A small robot arm stands on a cart's deck, over two parallel rails 20 mm wide with their centres 284 mm apart and M3 nuts in their top slots; this part bridges the rails and carries the arm midway between them. Taking the underside of the arm's fixed foot as zero, the foot is 104 mm square with 6 mm corners and has M5 threads at the corners of an 80 mm square, and a turning disc of 48 mm diameter hangs out of its middle, with screw heads down to 12 mm below. The arm presses down with 90 N and tips with up to 28 N m in any direction, its leads slide over the top, and two plates are needed a year by a workshop whose filament printer ends at 250 mm.

To reach both rails' slots with some edge beyond, the plate is 298 mm square. That is too long for the 250 mm printer, so it is sintered in PA12.

It is 20 thick but mostly hollow: a 4 mm skin on top, 3 mm ribs and a 14 mm rim. The pockets are open below, so the loose powder falls out, and the top stays smooth for the leads. Under the foot a 112 mm square stays solid.

The foot sits in a recess 2 deep, which takes side loads off its screws. The four M5 heads are sunk 9 from below and leave 9 under the foot. A 58 mm eye clears the turning disc, and with 18 mm of plate below the foot the disc's screw heads stay 6 inside.

Six M3 screws go through the rim over each rail. Tipping sideways loads one row with 28 / 0.284 = 99 N, or 16 N a screw.

The model, in CadQuery:

```python
"""Arm plate. z = 0 is the plate's top, 2 above the underside of the arm's foot; the rails run along x."""

import cadquery as cq


def square(side):
    return [(i * side / 2, j * side / 2) for i in (-1, 1) for j in (-1, 1)]


CLEAR = {3: 3.4, 5: 5.5}  # clearance holes
HEAD_ROOM = {5: 9.5}  # counterbores
SLIP = 0.2  # play on each side of the foot in its recess
PLATE = 298
PLATE_T = 20
PLATE_SKIN, PLATE_RIM, PLATE_RIB, PLATE_CELLS, PLATE_EYE = 4, 14, 3, 5, 58  # ribbed underside
DECK_Y, PLATE_PITCH = 142, 27.5
PLATE_SCREWS = [((k - 2.5) * PLATE_PITCH, s * DECK_Y) for s in (-1, 1) for k in range(6)]
PEDESTAL = 104
PEDESTAL_R = 6
PEDESTAL_SUNK = 2
PEDESTAL_SCREWS = square(80)

cell = (PLATE - 2 * PLATE_RIM + PLATE_RIB) / PLATE_CELLS

pad = (
    cq.Workplane("XY", origin=(0, 0, -PLATE_T))
    .rect(PEDESTAL + 8, PEDESTAL + 8)
    .extrude(PLATE_T - PLATE_SKIN)
    .edges("|Z")
    .fillet(PEDESTAL_R)
)
pockets = (
    cq.Workplane("XY", origin=(0, 0, -PLATE_T))
    .rarray(cell, cell, PLATE_CELLS, PLATE_CELLS)
    .rect(cell - PLATE_RIB, cell - PLATE_RIB)
    .extrude(PLATE_T - PLATE_SKIN)
    .edges("|Z")
    .fillet(5)
    .cut(pad)
)
recess = (
    cq.Workplane("XY")
    .rect(PEDESTAL + 2 * SLIP, PEDESTAL + 2 * SLIP)
    .extrude(-PEDESTAL_SUNK)
    .edges("|Z")
    .fillet(PEDESTAL_R)
)

plate = (
    cq.Workplane("XY", origin=(0, 0, -PLATE_T))
    .box(PLATE, PLATE, PLATE_T, centered=(True, True, False))
    .cut(pockets)
    .cut(recess)
    .faces(">Z")
    .workplane(origin=(0, 0, 0))
    .hole(PLATE_EYE)
    .faces("<Z")
    .workplane(origin=(0, 0, -PLATE_T))
    .pushPoints(PEDESTAL_SCREWS)
    .cboreHole(CLEAR[5], HEAD_ROOM[5], 9)
    .faces(">Z")
    .workplane(origin=(0, 0, 0))
    .pushPoints(PLATE_SCREWS)
    .hole(CLEAR[3])
)

result = plate
```
